Two angular-contact bearings carry a deburring spindle, and their light preload was ground in by the bearing maker. This part keeps their inner rings apart without changing that preload.

From the rear face of the front bearing:
- Shaft journal, 10.005 mm, running through.
- Second bearing begins at 16.6. Both inner rings are 10 mm in the bore and about 13.8 mm outside, with 0.3 mm bore chamfers.
- A lock nut clamps bearings and spacer against a shaft shoulder.
- A fixed spacer of the same nominal length, bore 19.2 mm, surrounds this one and holds the outer rings apart. It must not be touched.

The shaft turns at up to 35,000 rpm and isn't balanced after assembly. Oil mist reaches the part. 500 a year.

What counts here is not the length itself but that it equals the length of the surrounding spacer. Any difference goes straight into the preload. So both faces are ground together with that spacer, in one setting, to 16.6 mm.

The rest is a plain ring, turned from C45 and reamed. The 10.02 mm bore slides over the journal with 0.015 mm of play: close enough to run true without balancing, loose enough that the faces settle flat on the bearings. At 13 mm outside it stays within the inner rings' faces, so it touches nothing else in the bearings, and it clears the outer spacer by 3.1 mm a side. The wall is 1.5 mm, a section of 54 mm² under the lock nut's clamping.

Edges get 0.2 mm chamfers, so that no burr comes between the faces. The part carries only compression and doesn't rub on anything, so it isn't hardened.

The part in CadQuery (millimetres):

```python
"""Inner spacer."""

import cadquery as cq

SPACER_D = 13
SPACER_BORE = 10.02
SPACER_L = 16.6

spacer = (
    cq.Workplane("XY")
    .circle(SPACER_D / 2)
    .circle(SPACER_BORE / 2)
    .extrude(SPACER_L)
    .edges("%CIRCLE")
    .chamfer(0.2)
)

result = spacer
```
